An open-sided shuttle has a bowed windshield between two round steel pillars. This part joins the glass to the pillars.

Datum: the cart's middle plane, and the point where the pillars begin, measured up the glass.

- Pillars: 50 mm diameter, parallel, axes 606 mm each side of the middle and 86 mm behind the foremost point of this part.
- From 864 mm upward a 2 mm sheet is wrapped round each pillar.
- Glass: 14.4 kg, 1,148 mm wide, from -47 to 984 mm, its inner face bowed to a radius of 2,203 mm. Its upper and lower edges rise 15 mm toward the sides.
- The glass sits on a tape 20 mm wide and 2 mm thick, 4 mm inside its edge.
- Clear view at least 1,000 x 850 mm.
- Rain, rough lanes, 100 a year.

A round pillar has no flat for a 20 mm tape, so the glass needs a continuous land of its own. I make it as one ring of 1.5 mm DC01, laser-cut flat and rolled to 2,200 mm at mid-thickness. With the tape between, that suits the glass's radius. The steel bends in one direction only, so no press tool is needed.

The ring is 1,164 mm wide and its edges just touch the pillars, where they are welded. Above 863 mm each side steps in by 3 mm to clear the wrapped sheet. The window is 1,040 x 914 mm with 25 mm corners. It leaves a rim of 53 to 67 mm, so the tape is fully backed and at least 27 mm of steel remains inside it. Upper and lower edges rise by 15 mm like the glass's, which keeps the rim along each side of the window even to 3 mm.

CAD program (CadQuery, mm):

```python
"""Windshield frame."""

from math import sqrt
import cadquery as cq

SIDES = (1, -1)
CAGE_D = 50
PILLAR_X = 606
CAGE_R = CAGE_D / 2
CABIN_HALF = PILLAR_X - CAGE_R
FRONT_PILLAR_L = 1008
GUSSET_H = 162
GUSSET_RISE = 18
GLASS_R = 2200
SURROUND_T = 1.5
SURROUND_HALF = CABIN_HALF + 0.92
GLASS, WINDOW, GLASS_ARCH = (574, -47, 984), (520, 16, 930), 15  # (half width, bottom, top)


def sag(radius, half_chord):
    return radius - sqrt(radius ** 2 - half_chord ** 2)


def pane(half, bottom, top, radius):
    """A prism through the raked, bowed windshield whose upper and lower edges look level."""
    return (
        cq.Workplane("XY")
        .moveTo(-half, bottom + GLASS_ARCH)
        .threePointArc((0, bottom), (half, bottom + GLASS_ARCH))
        .lineTo(half, top + GLASS_ARCH)
        .threePointArc((0, top), (-half, top + GLASS_ARCH))
        .close()
        .extrude(200, both=True)
        .edges("|Z")
        .fillet(radius)
    )


def bowed(inner, thickness, shape):
    """A shape cut from a shell on the windshield's radius."""
    return (
        cq.Workplane("XZ", origin=(0, 1100, -GLASS_R))
        .circle(inner + thickness)
        .circle(inner)
        .extrude(1200)
        .intersect(shape)
    )


surround = bowed(GLASS_R - SURROUND_T / 2, SURROUND_T, pane(SURROUND_HALF, GLASS[1] - 1, GLASS[2] + 2, 3))
surround = surround.cut(pane(*WINDOW, 25))

gusset_x = CABIN_HALF - 2
gusset_y = FRONT_PILLAR_L + GUSSET_RISE - GUSSET_H - 1
for s in SIDES:  # room for the pillars and their gussets
    pillar = (
        cq.Workplane("XZ", origin=(s * PILLAR_X, 1100, -sag(GLASS_R, PILLAR_X)))
        .circle(CAGE_R)
        .extrude(1200)
    )
    gusset = (
        cq.Workplane("XY")
        .box(PILLAR_X - gusset_x, 1100 - gusset_y, 200, centered=(True, False, False))
        .translate((s * (PILLAR_X + gusset_x) / 2, gusset_y, -200))
    )
    surround = surround.cut(pillar).cut(gusset)

result = surround
```
